Between the gearbox and the air cylinder of a valve actuator we need a distance piece. A threaded pipe moves up and down inside it. The pipe's collar, 75 mm across and 21 mm long, travels 121 mm between two stops.

Take the lower joint face as datum. The lower stop is the floor of the gear cover's recess, 130 mm across and 4 mm deep, so at z -4. The upper stop is the end of the cylinder's centring spigot, 129.9 mm across, which reaches 3 mm down past the upper joint face.

Both neighbours have 212 mm flanges with eight M12 threads on a 184 mm circle, straddling the axes. The screws go in from between the flanges.

At 10 bar the piece carries 78 kN, in tension or compression. It stands outdoors. Quantity: 300 a year.

Collar and travel need 21 + 121 = 142 mm between the stops. With one stop 4 mm below the lower joint and the other 3 mm below the upper one, the height comes to 141 mm.

A flanged tube does the job. I make it a steel sand casting, turned, drilled and painted. The bore is 78 mm, 1.5 mm clear of the collar all round. The neck is 108 mm across, so its wall is 15 mm: 78,000 N / 4,383 mm² = 18 MPa. Fillets of 20 mm lead from the neck towards the flanges.

Each flange is 20 mm thick with eight 13.5 mm holes. The flat seats start at a radius of 68 mm, which leaves the M12 washers fully supported. Below, a spigot of 129.9 x 3 mm centres the piece in the gear cover. Above, a recess of 130 x 4 mm takes the cylinder's spigot with 1 mm to spare in depth.

CAD program (CadQuery, mm):

```python
"""Spacer."""

import cadquery as cq

FIT = 0.1  # the usual play, as of a spigot in its bore
MOUTH = 1  # chamfer at the mouth of a seat
PILOT_H = 3  # height of the centring spigots between the flanges
CLEAR = {6: 6.6, 8: 9, 12: 13.5, 16: 17.5}  # clearance holes, ISO 273
FLANGE_D = 212
FLANGE_PCD = 184
FLANGE_SCREWS = 8
PILOT_D = 130
SPACER_H, SPACER_FLANGE_T, SPACER_NECK_D, SPACER_SEAT_R = 141, 20, 108, 68
SPACER_BORE = 78


def spacer_outline():
    """The lower flange, from its rim to the neck."""
    r, neck, t = FLANGE_D / 2, SPACER_NECK_D / 2, SPACER_FLANGE_T
    return [(r, 0), (r, t - 2), (r - 2, t), (SPACER_SEAT_R, t), (neck + 6, t + 6), (neck, t + 22)]


def spacer_casting():
    lower = spacer_outline()
    upper = [(a, SPACER_H - z) for a, z in lower[::-1]]
    pilot = (PILOT_D - FIT) / 2
    return (
        cq.Workplane("XZ")
        .polyline([(0, -PILOT_H), (pilot, -PILOT_H), (pilot, 0), *lower, *upper, (0, SPACER_H)])
        .close()
        .revolve(360, (0, 0, 0), (0, 1, 0))
        # the two ends of the neck
        .edges(cq.selectors.RadiusNthSelector(0))
        .fillet(20)
    )


spacer = (
    spacer_casting()
    # flat-bottomed seat for the next spigot, with a chamfer at its mouth
    .faces(">Z")
    .workplane()
    .circle(PILOT_D / 2)
    .cutBlind(-(PILOT_H + 1))
    .faces(">Z")
    .edges(cq.selectors.RadiusNthSelector(0))
    .chamfer(MOUTH)
    .faces(">Z")
    .workplane()
    .hole(SPACER_BORE)
    # flange screws, straddling the axes
    .faces(">Z")
    .workplane()
    .polarArray(FLANGE_PCD / 2, 180 / FLANGE_SCREWS, 360, FLANGE_SCREWS)
    .hole(CLEAR[12])
)

result = spacer
```
